Behind a small hatch in a robot's skin, the user finds the key switch and the charging socket; this part holds both. The datum is the hatch's centre, projected on the frame's outer face. The skin's inside lies 70 mm out, and its opening is 80 mm wide and 54 mm high. Both devices have 20 mm threads and ring nuts 30 mm over the corners, collars of up to 25 mm that stand up to 8 mm proud, and bodies up to 28 mm deep, with cables leaving through the frame behind. The frame offers two M4 threads 49 mm above the datum, ±20 mm aside, and a spring bracket fills the space from 45 mm below. Plugging in pushes with 50 N. Yearly need: 500.

The devices must sit close behind the opening, but the screws are well above it, so the panel is a Z: a face, a roof and a flange on the frame. It is 2 mm DC01, laser-cut with two bends, and needs no weld.

The face stands 49 mm out from the frame. That puts the collars at least 13 mm inside the skin and leaves 47 mm behind for the 28 mm bodies and their cables. Two 20.2 mm holes lie 35 mm apart at the hatch's centre height, which leaves 5 mm between the nuts' corners. The panel is 74 mm wide, and its face ends 29 mm below the datum, clear of the spring bracket. A 50 N push bends the flange with 50 × 49 = 2,450 N mm; across the screw holes that is about 57 MPa.

The model, in CadQuery:

```python
"""Service panel.

The origin is the robot's, on the floor under the middle of its drive axle: x points to its tail, z up, and -y out through the hatch.
The brief's datum lies at (12.5, -189, 351).
"""

import cadquery as cq

CLEAR = {3: 3.4, 4: 4.5, 5: 5.5, 6: 6.6, 8: 9}  # ISO 273 clearance holes
PLATE = 3
SHEET = 2
HATCH_AT = (12.5, 351)
FRAME_Y = 186
FRAME_OUT = FRAME_Y + PLATE
SERVICE_Y, SERVICE_W, SERVICE_Z = 238, 74, (322, 384, 410)  # foot, roof and top of the panel behind the hatch
SERVICE_SCREWS = [(HATCH_AT[0] + x, 400) for x in (-20, 20)]
SWITCH_X, SOCKET_AT_X, SWITCH_HOLE, SOCKET_HOLE = -5, 30, 20.2, 20.2


def upright(y):
    """The plane at y, with axes x and z; it faces -y."""
    return cq.Workplane("XZ", origin=(0, y, 0))


foot, roof, top = SERVICE_Z
face, root = -SERVICE_Y + SHEET / 2, -FRAME_OUT - SHEET / 2
half = SHEET / 2
bend = SHEET + half  # centre line radius; the inside radius is one thickness

service = (
    cq.Workplane("YZ", origin=(HATCH_AT[0], 0, 0))
    .moveTo(face - half, foot)
    .lineTo(face - half, roof - bend)
    .tangentArcPoint((face + bend, roof + half), relative=False)
    .lineTo(root - bend, roof + half)
    .tangentArcPoint((root - half, roof + bend), relative=False)
    .lineTo(root - half, top)
    .lineTo(root + half, top)
    .lineTo(root + half, roof + bend)
    .tangentArcPoint((root - bend, roof - half), relative=False)
    .lineTo(face + bend, roof - half)
    .tangentArcPoint((face + half, roof - bend), relative=False)
    .lineTo(face + half, foot)
    .close()
    .extrude(SERVICE_W / 2, both=True)
)
service = (
    service.copyWorkplane(upright(face - half))
    .pushPoints([(SWITCH_X, HATCH_AT[1])])
    .hole(SWITCH_HOLE, SHEET)
    .copyWorkplane(upright(face - half))
    .pushPoints([(SOCKET_AT_X, HATCH_AT[1])])
    .hole(SOCKET_HOLE, SHEET)
    .copyWorkplane(upright(root - half))
    .pushPoints(SERVICE_SCREWS)
    .hole(CLEAR[4], SHEET)
)

result = service
```
